A rotary table's main ball bearing, 55 mm outside and 10 mm wide, sits 4 mm deep in an aluminium body 80 mm wide and must be held down against a 296 N pull from the load. Measured up from the body's top face, the bearing ends at 6 mm. The table, 75 mm across, turns with its underside at 8 mm, and a 46 mm boss under it reaches down to 6.5 mm. The bearing's inner ring, 41 mm outside, turns with the table. The body has four M4 threads on a 66 mm circle. Users read the swing angle from marks on the table's rim against this part. 3,000 are needed each year.

The part is a ring, so it is turned from 6061-T6, with seat and sole cut in one chucking to keep them square, and then anodised.

The seat is 55 mm in diameter and 5.8 mm deep, while the bearing stands 6 mm out of the body. The sole therefore stays 0.2 mm clear, and the screws' full clamp goes into the bearing's outer ring. At 1 N m, four M4 screws give about 5 kN, against the 296 N pull.

A lip 1.5 mm thick reaches 2.5 mm in over the outer ring. Its 50 mm opening clears the turning inner ring, and clears the table's boss by 2 mm all round.

The top stands 7.5 mm above the body, so the gap under the table is 0.5 mm, too narrow for a finger. Counterbores 4.3 mm deep sink the 4 mm screw heads below it. The 77 mm rim stands 1 mm proud of the table's, and four shallow notches in it serve as index marks.

CAD program (CadQuery, mm):

```python
"""Bearing retainer. Its sole lies at z = 0, which is 0.2 mm above the body's top face.

HEIGHT, UPPER_Z, RING_TOP and RING_SOLE are measured from the body's base, 46 mm below that face.
"""

import cadquery as cq

HEIGHT = 46
RELIEF_D = 50
UPPER_OD = 55
UPPER_W = 10
UPPER_Z = 42
RING_D, RING_TOP, RING_EDGE = 77, 53.5, 0.5
RING_SOLE = HEIGHT + 0.2  # clear of the body, so that the lip clamps the bearing's outer ring
INDEXES, INDEX_D, INDEX_DEPTH = 4, 2, 0.25  # round-bottomed index notches
RING_SCREWS = 4
RING_PCD = 66
RING_START = 45
RING_HOLE, RING_BORE, RING_SINK = 4.5, 7.5, 4.3
RING_H, RING_SEAT = RING_TOP - RING_SOLE, UPPER_Z + UPPER_W - RING_SOLE

ring = (
    cq.Workplane("XY")
    .circle(RING_D / 2)
    .extrude(RING_H)
    .faces(">Z")
    .edges()
    .chamfer(RING_EDGE)
    .faces(">Z")
    .workplane()
    .hole(RELIEF_D)
    .faces("<Z")
    .workplane()
    .hole(UPPER_OD, RING_SEAT)
    .faces(">Z")
    .workplane()
    .polarArray(RING_PCD / 2, RING_START, 360, RING_SCREWS)
    .cboreHole(RING_HOLE, RING_BORE, RING_SINK)
    .faces(">Z")
    .workplane()
    .polarArray((RING_D + INDEX_D) / 2 - INDEX_DEPTH, 0, 360, INDEXES)
    .hole(INDEX_D)
)

result = ring
```
